- Closes the valve side of a small pesticide pump and connects its two hoses.
- Datum: middle of the pump head's flat valve face; heights up, depths forward, in mm.
- Three valve cartridges, 10 across, lie flush in the head at heights +16.5 (delivery), 0 (relief, opens at 5 bar) and −16.5 (suction). The cover holds them in.
- Relief flow must return to the suction side.
- A 1.5 mm rubber gasket lies between; squeeze it to 1.2.
- Screw holes in the head, for 2.9 mm tapping screws: 11 to each side, 8 above and below.
- Hoses: 7 bore, 10 outside, each held by a clip. One leaves straight up, one arrives from straight below, both on an axis 7 in front of the face.
- Flow: 1.6 L/min; passages of at least 4.
- 80,000 a year.

Pesticide and 80,000 pieces a year point to moulded, glass-filled polypropylene, which resists the chemicals and holds its shape under screws.

Two bores in line do all the plumbing. The upper one ends at the delivery valve. The lower one runs on past the suction valve to the relief valve, so the return needs no extra passage. Both taper from 5.3 mm and stay above 4.6, so two slides can form them together with the hose spigots. The spigots are about 7.5 mm across, a stretch fit in a 7 mm hose. They are smooth, so the clips must hold the hoses: at 5 bar the liquid pushes one off with about 22 N.

The ports through the sealing face are narrower than the cartridges, so the cover and its gasket hold them in. Collars 1.2 mm high around the screws stop on the head and set the gasket's squeeze.

Between the ends of the bores there would be a thick lump that sinks as it cools. A pocket from the front leaves walls of about 2.2 to 3 mm there.

The model, in build123d:

```python
"""Valve cover."""

import math
from functools import cache
from build123d import *

BARB_D = 7.5
DIAPHRAGM_GAP = 1.2
CHAMBER_D = 38
PORT_D = 5
VALVE_SEAT = 14
VALVE_PORTS = [(0, s * (CHAMBER_D - PORT_D) / 2) for s in (1, 0, -1)]  # delivery at the chamber's very top, 5 bar relief, suction
VALVE_SCREWS, VALVE_COVER_T, VALVE_COVER_END, PORT_H, PORT_END = [(x, z) for x in (-11, 11) for z in (-8, 8)], 3, 24.5, 21, 36
COLLAR_D = 5.4
SIDES = (1, -1)
SUB = Mode.SUBTRACT


def tan(degrees):
    return math.tan(math.radians(degrees))


def both(half):
    """Corners of an outline that is symmetric about x = 0."""
    return [*half, *((-c[0], *c[1:]) for c in reversed(half))]


def along(half):
    """Corners of an outline that is symmetric about y = 0."""
    return [*half, *((c[0], -c[1], *c[2:]) for c in reversed(half))]


def oblong(w, h, r=0, x=0, y=0):
    return [(x + i * w / 2, y + j * h / 2, r) for i, j in ((-1, -1), (1, -1), (1, 1), (-1, 1))]


def outline(corners, inset=0):
    """The sketch inside corners (x, y) or (x, y, radius), moved in by inset."""
    if sum(a[0] * b[1] - a[1] * b[0] for a, b in zip(corners, [*corners[1:], corners[0]])) < 0:
        corners = corners[::-1]
    points, runs = [Vector(*c[:2]) for c in corners], []
    for k, corner in enumerate(corners):
        u, v = (points[k] - points[k - 1]).normalized(), (points[(k + 1) % len(points)] - points[k]).normalized()
        turn, inward = math.atan2(u.cross(v).Z, u.dot(v)), Vector(-u.Y - v.Y, u.X + v.X).normalized()
        tip = points[k] + inward * (inset / math.cos(turn / 2))
        if len(corner) > 2 and corner[2]:
            r = max(corner[2] - math.copysign(1, turn) * inset, 0.4)
            reach = r * math.tan(abs(turn) / 2)
            runs.append([tip - u * reach, tip + inward * math.copysign(r / math.cos(turn / 2) - r, turn), tip + v * reach])
        else:
            runs.append([tip])
    edges = []
    for run, following in zip(runs, [*runs[1:], runs[0]]):
        if len(run) > 1:
            edges.append(Edge.make_three_point_arc(*run))
        edges.append(Edge.make_line(run[-1], following[0]))
    return Face(Wire(edges))


def drafted(corners, z0, z1, draft=1.0, inset=0, edge=0, on=Plane.XY, root=0):
    """The outline raised from z0 to z1, narrowing by draft, with an edge radius at z1 and a root radius at z0."""
    ends = [Pos(0, 0, z) * outline(corners, inset + abs(z - z0) * tan(draft)).outer_wire() for z in (z0, z1)]
    solid = Solid.make_loft(ends, ruled=True)
    for r, upper in ((edge, z1 > z0), (root, z1 < z0)):
        if r:
            solid = solid.fillet(r, solid.faces().sort_by(Axis.Z)[-1 if upper else 0].edges())
    return on * solid


def prism(corners, z0, z1, inset=0, on=Plane.XY):
    return on * Solid.extrude(Pos(0, 0, z0) * outline(corners, inset), (0, 0, z1 - z0))


def rod(a, b, d, draft=0):
    """A cylinder of diameter d at a, which narrows by draft toward b."""
    run = Vector(b) - Vector(a)
    plane = Plane(a, z_dir=run)
    return Solid.make_cone(d / 2, d / 2 - run.length * tan(draft), run.length, plane) if draft else Solid.make_cylinder(d / 2, run.length, plane)


def pins(points, z0, z1, d, draft=0, on=Plane.XY):
    """Bosses or holes at points, of diameter d at z0."""
    return [on * rod((*p, z0), (*p, z1), d, draft) for p in points]


VALVE_FLANGE, VALVE_COVER_Z = both(along([(8, -VALVE_COVER_END, 3), (15.5, -10, 20)])), VALVE_SEAT + DIAPHRAGM_GAP


def valve_cover_way(side):
    """The upper bore serves the delivery valve; the lower one feeds the suction valve and takes the relief valve's return."""
    end = VALVE_PORTS[0 if side > 0 else 1][1] - side * PORT_D / 2
    return rod((0, side * PORT_END, PORT_H), (0, end, PORT_H), PORT_D + 0.3, 0.5)


def valve_cover_ports():
    return pins(VALVE_PORTS, VALVE_COVER_Z - 1, PORT_H, PORT_D - 0.4, 1)


@cache
def make_valve_cover():
    """Clamps the three valves in the head. y runs up, and z forward; the head's valve face, the datum, lies at z = 14."""
    with BuildPart() as part:
        z = VALVE_COVER_Z
        add([drafted(VALVE_FLANGE, z, z + VALVE_COVER_T, 1), prism(both([(5.4, z), (5.1, PORT_H + 5, 4.9)]), -VALVE_COVER_END, VALVE_COVER_END, on=Plane.XZ)])
        add([rod((0, s * VALVE_COVER_END, PORT_H), (0, s * PORT_END, PORT_H), BARB_D + 0.1, 0.5) for s in SIDES] + pins(VALVE_SCREWS, VALVE_SEAT, z, COLLAR_D))
        add([*map(valve_cover_way, SIDES), *valve_cover_ports(), *pins(VALVE_SCREWS, z + 4, VALVE_SEAT - 1, 3.4, 0.5)], mode=SUB)
        add(drafted(oblong(5.6, 7, 1, y=VALVE_PORTS[0][1] / 2), PORT_H + 6, z + VALVE_COVER_T, 1), mode=SUB)
    return part.part


result = make_valve_cover()
```
